- The part closes the back of a wafer-spinning motor and guides the rear bearing.
- Datum: the outer face, z0; inward positive; millimetres. Nothing may stand out behind z0.
- Housing: recess Ø125, 3.5 deep, its floor a ledge in to r55, cut by wire pockets but whole at 86° and 266°; four M3 threads at r58 from 78°; Ø3 dowel at r58.5, 288°.
- Bearing: Ø78, z3.5–13.5. Its outer ring must slide. Behind it lie a spring, Ø77/72 and 1.8 high at 130 N, and a 0.2 shim.
- A Ø68 ring turns inside, z0.5–3.5; a disc turns from z14.1.
- A circuit board's tongue, 7 wide, reaches in to r40 at 146°, from z10.8.
- Radial load 41 N.
- Purge gas and condensate must get out here.
- The depot must be able to force the cover off without prying.
- 300 wanted each year.

What matters most is that the bearing seat is concentric with the housing. Both diameters are therefore turned in one chucking from 6061, and the seat is 78.01 mm so that the outer ring can slide.

The plate is 3.5 mm thick and fills the recess flush, with countersunk screws. A boss with a 3 mm wall rises to z = 13, which supports nearly the whole bearing and stays 1.1 mm below the turning disc. Spring and shim need 2 mm behind the bearing, which leaves a 1.5 mm lip to carry 130 N. The lip's 69.5 mm bore clears the turning ring by 0.75 mm.

A 10 mm notch from z = 10.2 lets the board's tongue in. Two M3 threads take jacking screws that push against the housing's ledge, and a 2 mm hole is the vent and drain. The cover is anodised, with fits, threads and countersinks masked so that the screws earth it.

The part in CadQuery (millimetres):

```python
"""Rear cover."""

import math
import cadquery as cq

EDGE, LEAD_IN = 0.3, 0.5
PLAY = 0.02  # half of it is the bearing's play, on the seat's diameter; the cover's rim has none, and fits the housing H6 / js6
M3_CLEAR = 3.4
M3_SINK_D = 6.8
REAR_BEARING_OD = 78
REAR_BEARING_Z = 3.5
SPRING_H = 1.8
SHIM_T = 0.2
BOARD_ANGLE = 146
COVER_D, COVER_T, COVER_BORE, COVER_PCD, COVER_SCREWS, COVER_ANGLE = 125, 3.5, 69.5, 116, 4, 78
BOSS_D, BOSS_H, NOTCH_W, NOTCH_Z = 84, 13, 10, 10.2  # the notch takes the index board's tongue
JACKS, VENT, VENT_D = ((59, 86), (59, 266)), (48, 240), 2  # radius, angle
LIP_T = REAR_BEARING_Z - SPRING_H - SHIM_T
DOWEL_HOLE_D = 3.1
COVER_DOWEL = (58.5, 288)
COVER_ANGLES = [COVER_ANGLE + k * 360 / COVER_SCREWS for k in range(COVER_SCREWS)]


def around(r, angle):
    """A point at a radius and angle."""
    return r * math.cos(math.radians(angle)), r * math.sin(math.radians(angle))


REAR_SEAT_D = REAR_BEARING_OD + PLAY / 2
COVER_RIM = [
    (COVER_BORE / 2, EDGE),
    (COVER_BORE / 2 + EDGE, 0),
    (COVER_D / 2 - EDGE, 0),
    (COVER_D / 2, EDGE),
]
COVER_BOSS = [
    (COVER_D / 2, COVER_T - LEAD_IN),
    (COVER_D / 2 - LEAD_IN, COVER_T),
    (BOSS_D / 2, COVER_T),
    (BOSS_D / 2, BOSS_H - EDGE),
    (BOSS_D / 2 - EDGE, BOSS_H),
]
COVER_SEAT = [
    (REAR_SEAT_D / 2 + LEAD_IN, BOSS_H),
    (REAR_SEAT_D / 2, BOSS_H - LEAD_IN),
    (REAR_SEAT_D / 2, LIP_T),
    (COVER_BORE / 2, LIP_T),
]

notch = (
    cq.Workplane("XY", origin=(0, 0, NOTCH_Z))
    .box(BOSS_D, NOTCH_W, BOSS_H, centered=(False, True, False))
    .rotate((0, 0, 0), (0, 0, 1), BOARD_ANGLE)
)
underside = cq.Workplane(cq.Plane(origin=(0, 0, 0), xDir=(1, 0, 0), normal=(0, 0, -1)))
flange = cq.Workplane("XY", origin=(0, 0, COVER_T))

cover = (
    cq.Workplane("XZ")
    .polyline(COVER_RIM + COVER_BOSS + COVER_SEAT)
    .close()
    .revolve(360, (0, 0, 0), (0, 1, 0))
    .cut(notch)
)
cover = (
    cover.copyWorkplane(underside)
    .pushPoints([around(COVER_PCD / 2, -a) for a in COVER_ANGLES])  # y points the other way on the underside
    .cskHole(M3_CLEAR, M3_SINK_D, 90)
)
cover = cover.copyWorkplane(flange).pushPoints([around(*COVER_DOWEL)]).hole(DOWEL_HOLE_D)
# M3, for screws that push the cover off; the body's ledge closes them
cover = cover.copyWorkplane(flange).pushPoints([around(*place) for place in JACKS]).hole(3)
# purge gas and condensate leave here, outside the bearing's boss and away from the wafer
cover = cover.copyWorkplane(flange).pushPoints([around(*VENT)]).hole(VENT_D)

result = cover
```
